- Rotating stand under a pan-tilt camera, outdoors. Heights are in mm from the top of the fixed base, which is 114 in diameter.
- Below: a boss on the base, 96 in diameter and 5 high, holds a shaft seal that rain must not reach. A turntable, 99.9 in diameter, has its upper face at 10.5, with four M3 screws from below on a 90 circle.
- Sides: two upright arms with inner faces 102 apart and feet at 16. Each has two M4 screws at ±10.5, height 22, and a cable opening of 8 at height 28.
- The cable rises through the turntable's centre.
- The camera tilts about an axis at 81. Its underside is 19 to 25 below that axis, and it must tilt 25° both ways.
- A shove of 180 N at the tilt axis.
- 100 a year.

Base, turntable and seal are all round, so I turn the body from 6061-T6 bar at 114 mm and mill the rest. A skirt with a 100 mm bore fits over the turntable and centres on it. It ends 0.5 mm above the base, so it hangs past the boss and rain would have to climb 5 mm to reach the seal.

The top is at 38. Left flat, it would stop the camera at about 17° of down-tilt. Two slopes run from a ridge 34 mm wide down to 20 at the rim, and the camera then passes 25° both ways.

Flats at ±51 seat the arms. Taken sideways by one arm, the shove pulls its two M4 screws with 180 N × 65 mm / 6 mm = 1950 N. These grip 7 mm of thread.

Inside, stepped bores of 80 and 40 mm save weight and leave the cable a chamber. An 8 mm hole leads from it to each arm. A 1 mm chamfer on the flats' upper edges leads the arms on.

CAD program (build123d, mm):

```python
"""Pedestal. The top of the fixed base, from which the brief counts its heights, is at z = 820 here."""

from math import cos, radians, sin
from build123d import *

PAN_D, PAN_SPLIT_Z, PEDESTAL_EAVE, PEDESTAL_TOP, PEDESTAL_RIDGE = 114, 820, 840, 858, 17
YOKE_Y = 51
YOKE_FOOT = 836
YOKE_SCREWS = [(-10.5, 842), (10.5, 842)]
YOKE_CABLE_Z = 848
YOKE_PORT_D = 8
PEDESTAL_LEAD = 1
TABLE_PCD = 90
PAN_BOSS_TOP = PAN_SPLIT_Z + 5
DRAG_GAP = 1.5
PITCH = {3: 0.5, 4: 0.7, 5: 0.8, 6: 1, 8: 1.25}
M3_THREAD = 7
YOKE_THREAD = 9


def polar(radius, angle):
    return (radius * cos(radians(angle)), radius * sin(radians(angle)))


def ring_of(diameter, count, start=0):
    return [polar(diameter / 2, start + 360 * k / count) for k in range(count)]


def both_sides(half):
    """A closed outline from the points of its right half."""
    return [*half, *[(-u, v) for u, v in reversed(half) if u]]


def outline(points, radius=0, inside=0):
    """A flat polygon with all its corners rounded, or only its inside ones."""
    if sum(a[0] * b[1] - b[0] * a[1] for a, b in zip(points, [*points[1:], points[0]])) < 0:
        points = points[::-1]
    hollow = [Vector(b) for a, b, c in zip([points[-1], *points], points, [*points[1:], points[0]]) if (Vector(b) - a).normalized().cross((Vector(c) - b).normalized()).Z < -0.05]
    with BuildSketch() as sketch:
        Polygon(*points, align=None)
        if radius:
            fillet(sketch.vertices(), radius)
        elif inside and hollow:
            fillet([v for v in sketch.vertices() if any((Vector(v) - p).length < 1e-6 for p in hollow)], inside)
    return sketch.sketch


def plate(width, height, radius, at=(0, 0)):
    with BuildSketch() as sketch:
        with Locations(at):
            if radius == height / 2:
                SlotOverall(width, height)
            elif radius:
                RectangleRounded(width, height, radius)
            else:
                Rectangle(width, height)
    return sketch.sketch


def prism(sketch, plane, start, end):
    """A sketch on a plane, drawn out between two heights over it."""
    with BuildPart() as part:
        with BuildSketch(plane.offset(start)):
            add(sketch)
        extrude(amount=end - start)
    return part.part


def along_y(sketch, start, end):
    return prism(sketch, Plane.XZ, -end, -start)


def along_x(sketch, start, end):
    return prism(sketch, Plane.YZ, start, end)


def half_section(points):
    """A turned piece's outline (r, z); a third number chamfers that corner."""
    corners = []
    for a, b, c in zip([points[-1], *points], points, [*points[1:], points[0]]):
        here = Vector(b[:2])
        corners += [tuple(here + (Vector(other[:2]) - here).normalized() * b[2])[:2] for other in (a, c)] if len(b) > 2 else [b]
    return corners


def turned(points):
    with BuildPart() as part:
        with BuildSketch(Plane.XZ):
            add(outline(half_section(points)))
        revolve(axis=Axis.Z)
    return part.part


def holes(plane, points, diameter, depth, sink=0):
    """Holes into the face that lies on a plane, countersunk to that diameter."""
    r = diameter / 2
    tool = turned([(0, 0), (sink / 2, 0), (r, r - sink / 2), (r, -depth), (0, -depth)] if sink else [(0, 0), (r, 0), (r, -depth), (0, -depth)])
    return [plane.location * Pos(*point) * tool for point in points]


def tapped_holes(plane, points, m, depth):
    """Blind threads, drilled three pitches deeper."""
    core, floor = (m - PITCH[m]) / 2, depth + 3 * PITCH[m]
    tool = turned([(0, 0), (m / 2, 0), (m / 2, -depth), (core, -depth), (core, -floor), (0, -floor - 0.6 * core)])
    return [plane.location * Pos(*point) * tool for point in points]


def level(z, up=1):
    return Plane((0, 0, z), (1, 0, 0), (0, 0, up))


def facing(axis, at):
    """A plane through a point, looking along an axis, with its x level."""
    axis = Vector(axis)
    return Plane(at, x_dir=Vector(0, 0, 1).cross(axis) if abs(axis.Z) < 0.9 else Vector(0, 1, 0).cross(axis), z_dir=axis)


TABLE_Z = PAN_BOSS_TOP + DRAG_GAP
PEDESTAL = [(50, PAN_SPLIT_Z + 0.5, 0.3), (PAN_D / 2, PAN_SPLIT_Z + 0.5, 1), (PAN_D / 2, PEDESTAL_TOP), (0, PEDESTAL_TOP), (0, PEDESTAL_TOP - 6), (20, PEDESTAL_TOP - 6), (20, PEDESTAL_EAVE - 1), (40, PEDESTAL_EAVE - 1), (40, TABLE_Z + 4), (50, TABLE_Z + 4)]


def pedestal_gable():
    fall = (PEDESTAL_TOP - PEDESTAL_EAVE) / (PAN_D / 2 - PEDESTAL_RIDGE)
    return outline(both_sides([(60, 800), (60, PEDESTAL_EAVE - 3 * fall), (PEDESTAL_RIDGE - 3, PEDESTAL_TOP + 3 * fall)]))


with BuildPart() as pedestal:
    add(turned(PEDESTAL))
    add(along_y(pedestal_gable(), -60, 60), mode=Mode.INTERSECT)
    add(tapped_holes(level(TABLE_Z + 4, -1), ring_of(TABLE_PCD, 4, 45), 3, M3_THREAD), mode=Mode.SUBTRACT)
    for side in (1, -1):
        flat = facing((0, side, 0), (0, side * YOKE_Y, 0))
        add(prism(plate(80, 40, 0, (0, YOKE_FOOT + 20)), flat, 0, 10), mode=Mode.SUBTRACT)
        add(along_x(outline([(side * YOKE_Y, PEDESTAL_TOP - PEDESTAL_LEAD), (side * YOKE_Y, PEDESTAL_TOP), (side * (YOKE_Y - PEDESTAL_LEAD), PEDESTAL_TOP)]), -40, 40), mode=Mode.SUBTRACT)
        add(tapped_holes(flat, YOKE_SCREWS, 4, YOKE_THREAD) + holes(flat, [(0, YOKE_CABLE_Z)], YOKE_PORT_D, 36), mode=Mode.SUBTRACT)

result = pedestal.part
```
